Under a crop drone hangs a vertical plastic mast, 32 mm outside and 19 mm inside at its lower end, with a 2.3 mm hole for a tapping screw in its side 8 mm above that end. This part closes the mast and holds an ultrasonic height sensor, pointing down on the same axis: a 16 mm barrel, 32 mm long above an 18 mm collar, weighing 20 g. The sensor's lead runs up the mast. Expect spray mist, dust, sunlight and knocks from stubble, and a need for 100 a year.

It has to join a 16 mm barrel to a 32 mm mast, so it is a stepped sleeve, 36 mm outside and 52 mm long. The upper 22 mm slips over the mast with a 32.4 mm bore, and an inner step stops it at the mast's end. One screw through a 3.4 mm side hole holds it, so the sensor can come off with its cap. Left open, the joint would catch water: spray that runs down the mast would enter the 0.2 mm gap round it, and couldn't drain past the bonded sensor, so up to 7.5 ml would stand round the barrel. So once the screw is in, I seal the joint with a bead of neutral-cure silicone on the cap's upper rim, 1.8 mm wide, and another round the screw's head. They are cut when the cap comes off, and laid anew when it goes back.

The floor is 6 mm thick, with a 16.4 mm hole that gives the barrel a length to be bonded in. It lies 30 mm below the mast, so the barrel reaches just 2 mm into the mast's 19 mm bore.

I print it in ASA, for the sun. Standing on its lower end it needs no support, since the bores widen upward and the outer edge slopes at 45°. Around the sensor the wall is 5.2 mm thick, against knocks.

CAD program (CadQuery, mm):

```python
"""Sensor cap. It stands as on the drone, with z counted from the ground: the mast's lower end is at z = 236."""

import cadquery as cq

ARM_Z = 389
CLEAR = {3: 3.4, 4: 4.5, 5: 5.5, 6: 6.6}
PRINT_PLAY = 0.4
PLATE_T = 2
DECK_GAP = 52
FLOOR_Z = ARM_Z - DECK_GAP / 2
BELLY_Z = FLOOR_Z - PLATE_T
MAST_D = 32
MAST_WALL = 3.2
MAST_L = 125
POD_D, POD_FROM, POD_TO, POD_FLOOR, POD_SCREW_Z = 36, 206, 258, 6, 244
SENSOR_D = 16


def turned(outside, inside):
    """Revolves a profile of (diameter, z) points, both lists rising in z."""
    points = [(d / 2, z) for d, z in (*outside, *reversed(inside))]
    return cq.Workplane("XZ").polyline(points).close().revolve(360, (0, 0, 0), (0, 1, 0))


# once fitted, the upper rim and the screw's head are sealed with neutral-cure silicone
seat, bore = BELLY_Z - MAST_L, MAST_D + PRINT_PLAY
cap = turned(
    ((POD_D - 10, POD_FROM), (POD_D, POD_FROM + 5), (POD_D, POD_TO)),
    (
        (SENSOR_D + PRINT_PLAY, POD_FROM),
        (SENSOR_D + PRINT_PLAY, POD_FROM + POD_FLOOR),
        (MAST_D - 2 * MAST_WALL, POD_FROM + POD_FLOOR),
        (MAST_D - 2 * MAST_WALL, seat),
        (bore, seat),
        (bore, POD_TO),
    ),
)
screw_hole = cq.Workplane("YZ", origin=(0, 0, POD_SCREW_Z)).circle(CLEAR[3] / 2).extrude(-POD_D)

result = cap.cut(screw_hole)
```
